The turret of a small clean-room robot turns on the base and carries the shoulder. Measured from the turning axis and the rim's underside, the shoulder axis is level, 150 mm forward and 177 mm up. Below sit a Ø112 reducer with ten M5 on Ø102, and a seal sleeve of Ø174 bore reaching 14 mm down; the fixed drum ends 1 mm under the rim. The turning motor, 60 mm square and 88 mm long, sits on a Ø110 adapter, held by five M5 on Ø100, and must lift out upward. An M6 stop bolt under the rim, 114.5 mm from the turning axis, meets a finger on the base. From the arm's mid-plane, the shoulder drive (Ø107, eight M5 on Ø96) seats at 47 mm under a Ø130 ring at 71 mm with eight M5 on Ø119. Opposite, at 61 mm, a bearing holder has a Ø84 spigot and three M4 on Ø95. A 20 mm harness rises 70 mm ahead of the turning axis. The arm and load weigh 20 kg; peak torques are 160 N m turning and 176 N m at the shoulder. We build 300 a year.

Two drives at right angles need one stiff, closed housing. A hollow sand casting in A356 gives that in one piece, and sand cores can shape a motor room wider than its opening. The walls round that room are 8 mm.

The hatch is bored to Ø112, so the Ø110 adapter lifts out with its motor. The floor is 11 mm thick where the reducer's M5 screws hold, about twice their diameter. A curved slot, 24 mm wide, lets the harness through it.

The shoulder barrel is Ø104 and swells to Ø130 at the drive end. There the Ø107 bore leaves 11.5 mm of wall, which the ring's M5 threads on Ø119 need. Behind the drive's seat the bore stays open at Ø84.6, so a boring head reaches the Ø84 seat opposite and both come out in line. A web joins barrel and block, and the harness climbs inside it.

The part in FreeCAD (millimetres):

```python
"""Turret. z runs up the turning axis from the robot's mounting face, 123 mm below the rim's underside; -y is forward, and the shoulder drive is toward +x."""

import math
import FreeCAD as App
import Part
from FreeCAD import Vector

SHOULDER_OFFSET = 150
SHOULDER_HEIGHT = 300
PITCH = {2.5: 0.45, 3: 0.5, 4: 0.7, 5: 0.8, 6: 1, 8: 1.25, 16: 1.5, 20: 1.5}
CLEAR = {2.5: 2.9, 3: 3.4, 4: 4.5, 5: 5.5, 6: 6.6, 8: 9}
LEAD_IN = 0.5
PILOT_PLAY = 0.04
SETTING_PLAY = 0.1
DOWEL_GRIP = 0.01
GASKET = 1
DOWEL_PLAY = 0.02
MASTER_PIN = 3
GREASE_M = 6
GEAR_25 = dict(flange_d=107, length=46, pcd=96, n=8, m=5)
FLAT_32 = dict(flange_d=112, pcd=102, n=10, m=5)  # the flat units are ordered with these hole patterns
RECESS = 2
ADAPTER_T = 9
GREASE_Z = -3.5  # the grease ways in the adapters, from the reducer's rear face
SLEEVE_BORE = 174
RIM_R, RIM_LOW, RIM_TOP, RIM_HOLES_R = 120, 123, 134, 114.5
RIM_HOLES = [0, 20, -20, 50, -50, 80, -80, 110, -110, 140, -140]  # degrees from the front: places for stop bolts
SKIRT = [(105, RIM_TOP), (76, 215)]
TURRET_HALF, TURRET_FRONT, TURRET_CORNER, TURRET_REAR_R, TURRET_LOW, TURRET_TOP, TURRET_WALL = 88, 108, (59, 86), 100, 152, 266, 8
WEB_HALF, WEB = 53, [(-60, 175), (-100, 175), (-108, 190), (-165, 250), (-150, 300), (-125, 320), (-70, 255)]
WEB_ROOM = [(-60, 186), (-93, 186), (-158, 255), (-150, 300), (-131, 314), (-74, 247)]
PAD_HALF, PAD = 37, [(-150, 300), (-196, 280), (-162, 239), (-140, 244)]
BARREL_R, BARREL_ROOM_R, SWELL_R, SWELL, SHOULDER_ENDS = 52, 43, 65, (26, 54), (-61, 71)
TURRET_FLOOR, TRACK_LOW, TRACK_BORE, CABLE_SLOT, TURN_MASTER = 136, 109, 166, (70, 24, 8), 160  # the slot's radius, width and half angle; degrees from the front
TURN_ADAPTER_D = 110
TURN_ADAPTER_PCD = 100
FLOOR_BORE = 88.5
HATCH, HATCH_T, HATCH_BORE, HATCH_SCREWS, HATCH_NOTCH = 134, 4, 112, (61.5, 6, 0), (20, 66, 30)  # finger notches: diameter, radius, degrees
SIDE_PLUGS, SIDE_BOSS, SIDE_SCREWS = [(-5, 233), (-5, 197)], (25, 1.5), [(-54, 220), (-68, 206)]
VENT_BOSS, SHOULDER_VENT = (14, 66), (-35, 30)  # the boss's diameter and its end's distance from the axis; degrees from below, and the radius at which the way opens
OUTPUT_FACE = 102
SHOULDER_RING_SCREWS = (59.5, 8, 30)
SHOULDER_DOWELS = dict(d=5, depth=9, r=SHOULDER_RING_SCREWS[0], angles=(52.5, 187.5))  # tight in the casting, and spaced so that a ring goes on one way only
SUPPORT_SPIGOTS = (84, 72)
SUPPORT_SCREWS_R = 47.5
SUPPORT_PHASES = (90, 30)
X, Y, Z = Vector(1, 0, 0), Vector(0, 1, 0), Vector(0, 0, 1)


def pos(x, y=0, z=0):
    return App.Placement(Vector(x, y, z), App.Rotation())


def turn(axis, angle):
    return App.Placement(Vector(0, 0, 0), App.Rotation(axis, angle))


def placed(shape, place):
    return shape.transformed(place.toMatrix())


FLIP, TO_X, FROM_X = turn(X, 180), turn(Y, 90), turn(Y, -90)
SHOULDER_AXIS = pos(0, -SHOULDER_OFFSET, SHOULDER_HEIGHT)
GEAR_1 = pos(0, 0, RIM_LOW + RECESS) * FLIP
GEAR_2 = pos(OUTPUT_FACE - GEAR_25["length"]) * TO_X


def up(z):
    return pos(0, 0, z)


def on_x(x, y=0, z=0):
    """A face that looks toward +x."""
    return pos(x, y, z) * TO_X


def off_x(x, y=0, z=0):
    """A face that looks toward -x."""
    return pos(x, y, z) * FROM_X


def spoke(r, angle):
    return turn(Z, angle) * pos(r)


def circle_of(r, n, phase=0):
    return [spoke(r, phase + 360 * k / n) for k in range(n)]


def at(face, pattern):
    return [face * spot for spot in pattern]


def housing_holes(gear):
    return circle_of(gear["pcd"] / 2, gear["n"], 180 / gear["n"])


def cylinder(place, d, depth):
    """A cylinder under a face."""
    return placed(Part.makeCylinder(d / 2, depth, Vector(0, 0, -depth)), place)


def holes(solid, places, d, depth):
    return solid.cut([cylinder(place, d, depth) for place in places])


def tapped(solid, places, m, depth):
    """Blind threads, drilled three pitches deeper."""
    solid = holes(solid, places, m, depth)
    return holes(solid, places, m - PITCH[m], depth + 3 * PITCH[m])


def radial(r, angle, z):
    """A face that looks away from the z axis."""
    return up(z) * spoke(r, angle) * TO_X


def seat(solid, face, steps):
    """A stepped bore under a face: (diameter, from, to), and True where it has a lead-in."""
    for d, start, end, *lead_in in steps:
        solid = holes(solid, [face * up(-start)], d, end - start)
        if lead_in:
            cone = Part.makeCone(d / 2 - LEAD_IN, d / 2 + LEAD_IN, 2 * LEAD_IN, Vector(0, 0, -2 * LEAD_IN))
            solid = solid.cut(placed(cone, face * up(-start)))
    return solid


def path(points):
    """Edges from point to point, with a chamfer where a size follows the point, or a radius if that is negative."""
    edges, last = [], points[0][0]
    for (before, *_), (corner, *size), (after, *_) in zip(points, points[1:], points[2:]):
        if not size:
            edges.append(Part.LineSegment(last, corner).toShape())
            last = corner
            continue
        size = size[0]
        back, ahead = (before - corner).normalize(), (after - corner).normalize()
        half = back.getAngle(ahead) / 2
        reach = size if size > 0 else -size / math.tan(half)
        start, end = corner + back * reach, corner + ahead * reach
        edges.append(Part.LineSegment(last, start).toShape())
        if size > 0:
            edges.append(Part.LineSegment(start, end).toShape())
        else:
            middle = corner + (back + ahead).normalize() * (-size * (1 / math.sin(half) - 1))
            edges.append(Part.Arc(start, middle, end).toShape())
        last = end
    edges.append(Part.LineSegment(last, points[-1][0]).toShape())
    return edges


def round_piece(points):
    """A round piece about z from its half section: (r, z), with a chamfer as a third figure, or a radius if that is negative."""
    corners = [(Vector(r, 0, z), *size) for r, z, *size in points]
    section = Part.Face(Part.Wire(path(corners + corners[:1])))
    return section.revolve(Vector(0, 0, 0), Z, 360)


def barrel_piece(points):
    """A barrel about the shoulder's axis: (x, r), with a radius as a third figure."""
    piece = round_piece([(r, x, *[-b for b in bend]) for x, r, *bend in points])
    return placed(piece, SHOULDER_AXIS * TO_X * turn(Z, 54))  # the seam lies inside the turret's body


def side_prism(points, start, end):
    """A prism along x: (y, z)."""
    corners = [Vector(start, y, z) for y, z in points]
    return Part.Face(Part.makePolygon(corners + corners[:1])).extrude(Vector(end - start, 0, 0))


def joint(whole, *pieces):
    """The edges along which the pieces of a whole meet."""
    own = Part.Compound([edge for piece in pieces for edge in piece.Edges])
    found = []
    for edge in whole.Edges:
        middle = edge.valueAt((edge.FirstParameter + edge.LastParameter) / 2)
        if Part.Vertex(middle).distToShape(own)[0] > 1e-3:
            found.append(edge)
    return found


TURN_MASTER_SPOT = spoke(RIM_HOLES_R, TURN_MASTER - 90)


def turret_plan(inset, z):
    half, front, (corner_x, corner_y) = TURRET_HALF - inset, TURRET_FRONT - inset, TURRET_CORNER
    corner_x, corner_y = corner_x - inset / 3, corner_y - inset / 2
    rear, r = TURRET_REAR_R - inset, 20 - inset
    # the centre of the round between the side and the rear
    x = half - r
    y = math.sqrt((rear - r) ** 2 - x ** 2)
    angle = math.atan2(y, x)
    mid_x, mid_y = x + r * math.cos(angle / 2), y + r * math.sin(angle / 2)
    end_x, end_y = rear * math.cos(angle), rear * math.sin(angle)
    edges = path([
        (Vector(half, y, z),),
        (Vector(half, -corner_y, z), -r),
        (Vector(corner_x, -front, z), -r),
        (Vector(-corner_x, -front, z), -r),
        (Vector(-half, -corner_y, z), -r),
        (Vector(-half, y, z),),
    ])
    edges.append(Part.Arc(Vector(-half, y, z), Vector(-mid_x, mid_y, z), Vector(-end_x, end_y, z)).toShape())
    edges.append(Part.Arc(Vector(-end_x, end_y, z), Vector(0, rear, z), Vector(end_x, end_y, z)).toShape())
    edges.append(Part.Arc(Vector(end_x, end_y, z), Vector(mid_x, mid_y, z), Vector(half, y, z)).toShape())
    return Part.Face(Part.Wire(edges))


def turret_block(inset, low, top, r):
    """The plan's prism, rounded along its top and bottom."""
    block = turret_plan(inset, low).extrude(Vector(0, 0, top - low))
    return block.makeFillet(r, [e for e in block.Edges if abs(e.CenterOfMass.z - (low + top) / 2) > 1])


SLEEVE_SEAT, SHOULDER_VENT_SPOT = SLEEVE_BORE - SETTING_PLAY, SHOULDER_AXIS * GEAR_2 * radial(VENT_BOSS[1], SHOULDER_VENT[0], GREASE_Z)


def turret_body():
    block = turret_block(0, TURRET_LOW, TURRET_TOP, 11)
    skirt = round_piece([(0, RIM_LOW), (RIM_R, RIM_LOW), (RIM_R, RIM_TOP, -2.5), (*SKIRT[0], -4), SKIRT[1], (0, SKIRT[1][1])])
    body = block.fuse(skirt)
    body = body.makeFillet(10, joint(body, block, skirt))

    web = side_prism(WEB, -WEB_HALF, WEB_HALF)
    web = web.makeFillet(7, [e for e in web.Edges if abs(e.CenterOfMass.x) > 1])
    whole = body.fuse(web)
    body = whole.makeFillet(6, joint(whole, body, web))

    pad = side_prism(PAD, -PAD_HALF, PAD_HALF)
    pad = pad.makeFillet(4, pad.Edges)
    barrel = [(SHOULDER_ENDS[0], 0), (SHOULDER_ENDS[0], BARREL_R), (SWELL[0], BARREL_R, 25), (SWELL[1], SWELL_R, 25), (SHOULDER_ENDS[1], SWELL_R), (SHOULDER_ENDS[1], 0)]
    body = body.fuse(pad).fuse(barrel_piece(barrel))
    for p in SIDE_PLUGS:
        boss = Part.makeCone(SIDE_BOSS[0] / 2 + 1, SIDE_BOSS[0] / 2 - 0.5, SIDE_BOSS[1] + 1)
        body = body.fuse(placed(boss, off_x(1 - TURRET_HALF, *p)))
    track = round_piece([(TRACK_BORE / 2, RIM_LOW), (TRACK_BORE / 2, TRACK_LOW), (SLEEVE_SEAT / 2, TRACK_LOW, LEAD_IN), (SLEEVE_SEAT / 2, RIM_LOW)])
    vent = placed(Part.makeCone(VENT_BOSS[0] / 2 + 2, VENT_BOSS[0] / 2, 10, Vector(0, 0, -10)), SHOULDER_VENT_SPOT)
    return body.fuse(track).fuse(vent).removeSplitter()


def turret_room():
    low, shoulder_seat = TURRET_LOW + 12, OUTPUT_FACE - GEAR_25["length"] - ADAPTER_T
    room = turret_block(TURRET_WALL, low, TURRET_TOP - 11, 5)
    room = room.fuse(round_piece([(0, TURRET_FLOOR + 2), (93, TURRET_FLOOR + 2, -5), (79, low + 4), (0, low + 4)]))
    room = room.fuse(side_prism(WEB_ROOM, TURRET_WALL - WEB_HALF, SWELL[0]))
    bore = [(SHOULDER_ENDS[0] + 12, 0), (SHOULDER_ENDS[0] + 12, BARREL_ROOM_R, 3), (shoulder_seat - 17, BARREL_ROOM_R, 3), (shoulder_seat - 17, 0)]
    return room.fuse(barrel_piece(bore)).removeSplitter()


def gear_seat(gear, end, far_seat):
    """The seat of a reducer and its adapter in the end of a barrel, and a passage for the boring head to the far seat."""
    depth = end - (OUTPUT_FACE - gear["length"] - ADAPTER_T)
    return [(gear["flange_d"], 0, depth, True), (far_seat + 0.6, depth, depth + 20)]


SHOULDER_DRIVE_FACE, SHOULDER_SUPPORT_FACE = SHOULDER_AXIS * on_x(SHOULDER_ENDS[1]), SHOULDER_AXIS * off_x(SHOULDER_ENDS[0])
SHOULDER_SEAT = gear_seat(GEAR_25, SHOULDER_ENDS[1], SUPPORT_SPIGOTS[0])
SUPPORT_SEATS = [[(spigot, 0, 15, True)] for spigot in SUPPORT_SPIGOTS]
FLOOR_SEAT = [(FLAT_32["flange_d"] + PILOT_PLAY, 0, RECESS, True), (FLOOR_BORE, RECESS, TURRET_FLOOR + 2 - RIM_LOW, True)]
RIM_SPOTS = [turn(Z, a) * pos(0, -RIM_HOLES_R, RIM_LOW) * FLIP for a in RIM_HOLES]
HATCH_SPOTS = at(up(TURRET_TOP - HATCH_T - GASKET), circle_of(*HATCH_SCREWS))
NOTCH_SPOTS = at(up(TURRET_TOP + 1), circle_of(HATCH_NOTCH[1], 2, HATCH_NOTCH[2]))
TURN_ADAPTER_SCREWS = circle_of(TURN_ADAPTER_PCD / 2, FLAT_32["n"] // 2)  # between the reducer's screws


def hatch_seat():
    """The hatch's recess with its finger notches."""
    depth = HATCH_T + GASKET + 1
    recess = cylinder(up(TURRET_TOP + 1), HATCH + 1, depth)
    return recess.fuse([cylinder(spot, HATCH_NOTCH[0], depth) for spot in NOTCH_SPOTS]).removeSplitter()


def polar(r, angle):
    return Vector(r * math.cos(math.radians(angle)), r * math.sin(math.radians(angle)), 0)


def cable_slot():
    r, width, half = CABLE_SLOT
    inner, outer, start, end = r - width / 2, r + width / 2, -90 - half, half - 90
    return Part.Face(Part.Wire([
        Part.Arc(polar(outer, start), polar(outer, -90), polar(outer, end)).toShape(),
        Part.Arc(polar(outer, end), polar(r, end) + polar(width / 2, end + 90), polar(inner, end)).toShape(),
        Part.Arc(polar(inner, end), polar(inner, -90), polar(inner, start)).toShape(),
        Part.Arc(polar(inner, start), polar(r, start) + polar(width / 2, start - 90), polar(outer, start)).toShape(),
    ]))


turret = turret_body().cut(turret_room())
turret = turret.cut(hatch_seat())
turret = holes(turret, [up(TURRET_TOP)], HATCH_BORE, 13)
turret = seat(turret, up(RIM_LOW) * FLIP, FLOOR_SEAT)
turret = holes(turret, [up(TURRET_FLOOR + 4)], TURN_ADAPTER_D + 2, 4)
turret = holes(turret, at(GEAR_1, housing_holes(FLAT_32) + TURN_ADAPTER_SCREWS), FLAT_32["m"], 15)
slot = cable_slot().extrude(Vector(0, 0, TURRET_FLOOR + 3 - RIM_LOW))
turret = turret.cut(placed(slot, up(RIM_LOW)))
turret = holes(turret, [up(RIM_TOP) * TURN_MASTER_SPOT], MASTER_PIN + DOWEL_PLAY, RIM_TOP - RIM_LOW)
turret = holes(turret, [SHOULDER_VENT_SPOT], GREASE_M, VENT_BOSS[1] - GEAR_25["flange_d"] / 2 + 1)
turret = holes(turret, RIM_SPOTS, 6, RIM_TOP - RIM_LOW)
turret = holes(turret, HATCH_SPOTS, 4, 8)
turret = seat(turret, SHOULDER_DRIVE_FACE, SHOULDER_SEAT)
turret = holes(turret, [SHOULDER_DRIVE_FACE * up(25)], 2 * SWELL_R + 3, 25)
turret = tapped(turret, at(SHOULDER_DRIVE_FACE * up(-SHOULDER_SEAT[0][2]), housing_holes(GEAR_25)), GEAR_25["m"], 12)
turret = tapped(turret, at(SHOULDER_DRIVE_FACE, circle_of(*SHOULDER_RING_SCREWS)), 5, 11)
dowel_spots = [spoke(SHOULDER_DOWELS["r"], angle) for angle in SHOULDER_DOWELS["angles"]]
turret = holes(turret, at(SHOULDER_DRIVE_FACE, dowel_spots), SHOULDER_DOWELS["d"] - DOWEL_GRIP, SHOULDER_DOWELS["depth"])
turret = seat(turret, SHOULDER_SUPPORT_FACE, SUPPORT_SEATS[0])
turret = tapped(turret, at(SHOULDER_SUPPORT_FACE, circle_of(SUPPORT_SCREWS_R, 3, SUPPORT_PHASES[0])), 4, 7)
turret = holes(turret, [off_x(-TURRET_HALF - SIDE_BOSS[1], *p) for p in SIDE_PLUGS], 16, 12)
turret = holes(turret, [off_x(-TURRET_HALF, *p) for p in SIDE_SCREWS], CLEAR[5], 10)

result = turret.removeSplitter()
Part.show(result)
```
